- The upper cross-piece of an open frame in a robot's upper arm. It ties the front plate to the back plate above a motor.
- Datum: the shoulder's roll axis, which runs from front to back.
- Front and back plates: both 70 mm wide, with inner faces 88 mm apart. Each has two 5.5 mm holes, 44 mm apart, 67 mm below the axis.
- The front plate also has a 4.02 mm pin hole midway between them and sets this part's place. The back plate goes on last and must not fight it.
- Room: the shoulder drive sweeps down to 52 mm below the axis, and its cover to 61 mm as the arm is raised; the motor's cap comes up to 85 mm below it.
- Load: the arm's twist drive can put 54 N m through the frame, about the arm's length.
- It moves with the arm, so weight counts. 20 a year.

The twist drive's 54 N m acts on plates 88 mm apart, so each face takes 54 / 0.088 = 0.61 kN sideways. A 10 mm aluminium plate, milled to shape, carries that and has room for threads in its edges.

It measures 88 mm between the two joint faces and 86 mm across. The 8 mm corner chamfers bring each joint face down to 70 mm, the width of the plates that meet it.

Each face has two M5 threads, 12 mm deep and 44 mm apart. Only the front face has a dowel seat, 4 mm across, in its middle. The back plate then finds its place by its clearance holes, and small pitch errors don't strain the frame.

A 46 mm hole through the middle takes out about 45 g. Some 11 mm of metal still lies between it and the dowel's hole.

CAD program (FreeCAD, mm):

```python
"""Cage top. z = 0 is its underside, 72 mm below the shoulder's roll axis; the front face looks to -y."""

import FreeCAD as App
import Part
from FreeCAD import Vector

DOWEL_D = 4
DOWEL_IN = 7
CAGE_Y = 44
TOP_T = 10
TOP_W = 86
TOP_SCREW = 22
TOP_HOLE = 46


def tapped(at, way, d, depth):
    """A blind tapped hole, with the drill's room and point under the thread."""
    pitch = {3: 0.5, 4: 0.7, 5: 0.8, 6: 1}[d]
    r, deep = (d - pitch) / 2, depth + 2 * pitch
    thread = Part.makeCylinder(d / 2, depth, at, way)
    room = Part.makeCylinder(r, deep - depth, at + way * depth, way)
    point = Part.makeCone(r, 0, 0.6 * r, at + way * deep, way)
    return thread.multiFuse([room, point])


def dowel_hole(at, way, d=DOWEL_D):
    """A blind reamed hole, with room and the drill's point under the dowel."""
    r, deep = d / 2, DOWEL_IN + 2
    hole = Part.makeCylinder(r, deep, at, way)
    point = Part.makeCone(r, 0, 0.6 * r, at + way * deep, way)
    return hole.fuse(point)


x, y, c = TOP_W / 2, CAGE_Y, 8
outline = Part.makePolygon([
    Vector(-x + c, -y, 0), Vector(x - c, -y, 0),
    Vector(x, -y + c, 0), Vector(x, y - c, 0),
    Vector(x - c, y, 0), Vector(-x + c, y, 0),
    Vector(-x, y - c, 0), Vector(-x, -y + c, 0),
    Vector(-x + c, -y, 0),
])
top = Part.Face(outline).extrude(Vector(0, 0, TOP_T))
top = top.cut(Part.makeCylinder(TOP_HOLE / 2, TOP_T + 2, Vector(0, 0, -1)))
for x in (-TOP_SCREW, TOP_SCREW):
    for side in (1, -1):
        top = top.cut(tapped(Vector(x, side * CAGE_Y, TOP_T / 2), Vector(0, -side, 0), 5, 12))
top = top.cut(dowel_hole(Vector(0, -CAGE_Y, TOP_T / 2), Vector(0, 1, 0)))

result = top.removeSplitter()
Part.show(result)
```
